Two tubing lines pass through a 38-430 bottle cap in this piece, which stays still while the cap turns round it. Heights are from the underside of the cap's four thrust posts, which press on it with 350 N. The neck's rim, of 25 to 29 mm bore, is then 3.6 mm below, under a 2 mm rubber ring of 22.7 mm bore that the piece carries, squeezed to 1.6 mm. The cap's bore is 26.3 mm at 2.2 mm up and 26.6 mm at its top, 15 mm up. Four sprung hooks, 25.1 mm across with tops at 2.2 mm, must catch the piece as it enters from below through a 35.2 mm passage. Tubing of 6.35 mm bore and 9.5 mm outside fits above and below. Each line carries 1 L/min of water and takes 25 N sideways at its tip. Expect 121 °C autoclaving; 50,000 a year.

The narrowest neck sets the port pitch. Tubing swells to 10.7 mm over an 8 mm barb crest, so at 13.7 mm pitch two dip tubes measure 24.4 mm and still enter a 25 mm bore. The passages run straight, 4.4 mm at the middle where two core pins meet.

A 34.5 mm flange, 2 mm thick, takes the thrust and clears the passage by 0.35 mm a side. Above it a journal of 26.1 to 26.3 mm turns in the cap's bore, and its lower edge rests on the hooks with 0.5 mm of overlap. A cone on the boss spreads them on the way in. Below, a 24.2 mm pilot stretches the ring, and two ridges hold it.

I injection mould it in polypropylene, which bears the autoclave. The boss is cored from below to avoid a thick, slow-cooling lump. A knock of 25 N puts 17 MPa on the barb's root.

The part in CadQuery (millimetres):

```python
"""Insert. z = 0 at the flange's sealing face, 2 below the posts' underside when the cap is tight.

SEAL_Z, SHELL_H, INSERT_Z, THRUST_Z, FINGER_Z, HOOK_Z and the heights from catch() count from the cap's lower edge,
which is 26.6 below the posts' underside.
"""

import cadquery as cq
from math import radians, sqrt, tan

DRAFT, LOW_DRAFT = 1, 0.6
EDGE, FINE_EDGE, COVE = 0.3, 0.2, 0.6
SEAL_Z = 23  # the rim of a 38-430 neck when the cap is tight
SHELL_H = 41.6
OPENING_D = 26.6
FINGER_SHORT = 0.5  # keeps the fingers off the flange
HOOK_D, HOOK_LEAD, HOOK_LAND, CATCH_SLOPE = 25.1, 1.4, 0.3, 15
GASKET_T = 2
SQUEEZE = 0.4  # at 2.5 N m
FLANGE_D, FLANGE_T, GATE_FLAT = 34.5, 2, 0.6  # passes the thread's crests; the flat takes the gate's stub
JOURNAL_D, WAIST_D, END_PLAY = 26.1, 24.7, 0.6  # the journal turns in the sleeve, the hooks lie in the waist
BOSS_D, BOSS_PROUD, BOSS_ROUND = 25, 4, 1
BOSS_ROOF = 2
BEAD_D, BEAD_RISE, BEAD_H, BEAD_GAP = 26.3, 0.45, 2.4, 7.6
RECESS_W, RECESS_H, RECESS_DEPTH = 4.5, 1.9, 0.25  # in each gap of the bead
MARK_D, MARK_DEPTH, MARK_AT = 3.6, 0.1, (-1.8, -6)  # ejector's mark, under the translucent roof
PILOT_D, PILOT_BORE, PILOT_H = 24.2, 22.2, 3.5  # enters the neck's bore
KEEPER_D, KEEPER_ARC, KEEPER_FLANK = 24.7, 120, 0.4  # two ridges that keep the gasket on the pilot
PORT_PITCH = 13.7
PORT_BORE = 4.4  # at its narrowest
DUCT_D = 8.2  # round each bore inside the insert, joined to its wall
BARB_H, STEM_D, CREST_D, NOSE_D = 16.2, 6.8, 8, 6.3  # for tubing of 1/4 inch bore
NOSE_H, CONE_H, CREST_H = 2.2, 2.6, 0.3
SPIGOT_H = 11  # the same barb underneath, for dip tubes
INSERT_Z = SEAL_Z + GASKET_T - SQUEEZE - END_PLAY
THRUST_Z = INSERT_Z + FLANGE_T + END_PLAY
FINGER_Z = THRUST_Z + FINGER_SHORT
HOOK_Z = FINGER_Z + HOOK_LEAD + HOOK_LAND
SEAT_Z = SHELL_H - INSERT_Z
BOSS_Z = SEAT_Z + BOSS_PROUD
ROOF_Z = BOSS_Z - BOSS_ROOF
TIP_Z = BOSS_Z + BARB_H
HEAD_H = NOSE_H + CONE_H + CREST_H
SPIGOT_Z = -PILOT_H - SPIGOT_H
PINS_Z = (SPIGOT_Z + TIP_Z) / 2
PORTS = [(-PORT_PITCH / 2, 0), (PORT_PITCH / 2, 0)]


def lean(height, angle=DRAFT):
    """How far a drafted wall leans over its height."""
    return height * tan(radians(angle))


def turned(*points, arc=360):
    """A half section of (radius, z) corners, revolved about z; a third number rounds its corner."""
    solid = cq.Workplane("XZ").polyline([point[:2] for point in points]).close().revolve(arc, (0, 0), (0, 1))
    for r, z, radius in (point for point in points if len(point) == 3):
        solid = (
            solid.edges("%CIRCLE")
            .filter(lambda edge: abs(edge.radius() - r) < 1e-4 and abs(edge.Center().z - z) < 1e-4)
            .fillet(radius)
        )
    return solid


def catch(d):
    """The point at diameter d on the cone where the insert's journal rests on the hooks."""
    return d / 2, HOOK_Z + lean((d - HOOK_D) / 2, CATCH_SLOPE)


def hollow_section(z):
    """The outline of the hollow at height z, with round ends where the ducts meet the wall."""
    taper = lean(z + PILOT_H, LOW_DRAFT)
    wall_r, duct_r, port_x = PILOT_BORE / 2 - taper, DUCT_D / 2 + taper, PORT_PITCH / 2
    # centre of the cove between wall and duct
    x = ((wall_r - COVE) ** 2 - (duct_r + COVE) ** 2 + port_x**2) / (2 * port_x)
    y = sqrt((wall_r - COVE) ** 2 - x**2)
    # where the cove runs into the wall and into the duct
    wall_x, wall_y = x * wall_r / (wall_r - COVE), y * wall_r / (wall_r - COVE)
    duct_x = port_x + (x - port_x) * duct_r / (duct_r + COVE)
    duct_y = y * duct_r / (duct_r + COVE)
    return (
        cq.Workplane("XY", origin=(0, 0, z))
        .moveTo(-wall_x, wall_y)
        .threePointArc((0, wall_r), (wall_x, wall_y))
        .tangentArcPoint((duct_x, duct_y), relative=False)
        .threePointArc((port_x - duct_r, 0), (duct_x, -duct_y))
        .tangentArcPoint((wall_x, -wall_y), relative=False)
        .threePointArc((0, -wall_r), (-wall_x, -wall_y))
        .tangentArcPoint((-duct_x, -duct_y), relative=False)
        .threePointArc((duct_r - port_x, 0), (-duct_x, duct_y))
        .tangentArcPoint((-wall_x, wall_y), relative=False)
        .close()
        .val()
    )


def insert_hollow():
    """The room under the boss, between the two ducts; it drains into the bottle."""
    hollow = cq.Solid.makeLoft([hollow_section(z) for z in (-PILOT_H, ROOF_Z)], True)
    mark = cq.Workplane("XY", origin=(*MARK_AT, ROOF_Z)).circle(MARK_D / 2).extrude(MARK_DEPTH, both=True)
    return cq.Workplane(obj=hollow).union(mark)


def port_bore():
    """One passage, narrowest at its middle, where two core pins meet."""
    mouth_r = PORT_BORE / 2 + lean(TIP_Z - PINS_Z, LOW_DRAFT)
    return turned((0, SPIGOT_Z), (mouth_r, SPIGOT_Z), (PORT_BORE / 2, PINS_Z), (mouth_r, TIP_Z), (0, TIP_Z))


def barb(height):
    """A stem with one cone and a straight nose, standing on z = 0."""
    crest_z = height - HEAD_H
    return turned((0, 0), (STEM_D / 2, 0), (STEM_D / 2, crest_z), (CREST_D / 2, crest_z), (CREST_D / 2, crest_z + CREST_H),
                  (NOSE_D / 2, height - NOSE_H), (NOSE_D / 2 - lean(NOSE_H), height, FINE_EDGE), (0, height))


(waist_r, waist_z), (journal_r, journal_z) = catch(WAIST_D), catch(JOURNAL_D)
# The bead's cone spreads the fingers, and their hooks close under the journal.
body = turned((0, -PILOT_H), (PILOT_D / 2 - FINE_EDGE, -PILOT_H), (PILOT_D / 2, -GASKET_T), (PILOT_D / 2, -KEEPER_FLANK),
              (KEEPER_D / 2, 0), (FLANGE_D / 2, 0), (FLANGE_D / 2, FLANGE_T), (waist_r, FLANGE_T, EDGE),
              (waist_r, waist_z - INSERT_Z), (journal_r, journal_z - INSERT_Z), (BEAD_D / 2, SEAT_Z + BEAD_RISE),
              (BOSS_D / 2, SEAT_Z + BEAD_H), (BOSS_D / 2, BOSS_Z, BOSS_ROUND), (0, BOSS_Z))
gaps = turned((BOSS_D / 2, SEAT_Z - RECESS_H), (OPENING_D / 2, SEAT_Z - RECESS_H - BEAD_H),
              (OPENING_D / 2, SEAT_Z + BEAD_H), (BOSS_D / 2, SEAT_Z + BEAD_H))
gaps = gaps.intersect(cq.Workplane("XY").box(BEAD_GAP, FLANGE_D, 2 * BOSS_Z))
keeper = turned((PILOT_D / 2 - FINE_EDGE, -PILOT_H), (KEEPER_D / 2, -GASKET_T - KEEPER_FLANK), (PILOT_D / 2, -GASKET_T),
                (PILOT_D / 2 - FINE_EDGE, -GASKET_T), arc=KEEPER_ARC)
recesses = (
    cq.Workplane("XY", origin=(0, 0, SEAT_Z))
    .pushPoints([(0, -BOSS_D / 2), (0, BOSS_D / 2)])
    .box(RECESS_W, 2 * RECESS_DEPTH, 2 * RECESS_H)
)
gate = cq.Workplane("XY", origin=(FLANGE_D / 2, 0, FLANGE_T / 2)).box(2 * GATE_FLAT, FLANGE_D, FLANGE_T)

body = body.cut(gaps).cut(recesses).cut(gate)
for angle in (90 - KEEPER_ARC / 2, 270 - KEEPER_ARC / 2):
    body = body.union(keeper.rotate((0, 0, 0), (0, 0, 1), angle))
body = body.cut(insert_hollow())

top_barb = barb(BARB_H).translate((0, 0, BOSS_Z))
spigot = barb(SPIGOT_H).rotate((0, 0, 0), (1, 0, 0), 180).translate((0, 0, -PILOT_H))
for x, y in PORTS:
    body = body.union(top_barb.translate((x, y, 0))).union(spigot.translate((x, y, 0)))
body = (
    body.edges("%CIRCLE")
    .filter(lambda edge: abs(edge.radius() - STEM_D / 2) < 0.01)
    .filter(lambda edge: -PILOT_H - EDGE < edge.Center().z < BOSS_Z + EDGE)
    .fillet(EDGE)
)
for x, y in PORTS:
    body = body.cut(port_bore().translate((x, y, 0)))

result = body
```
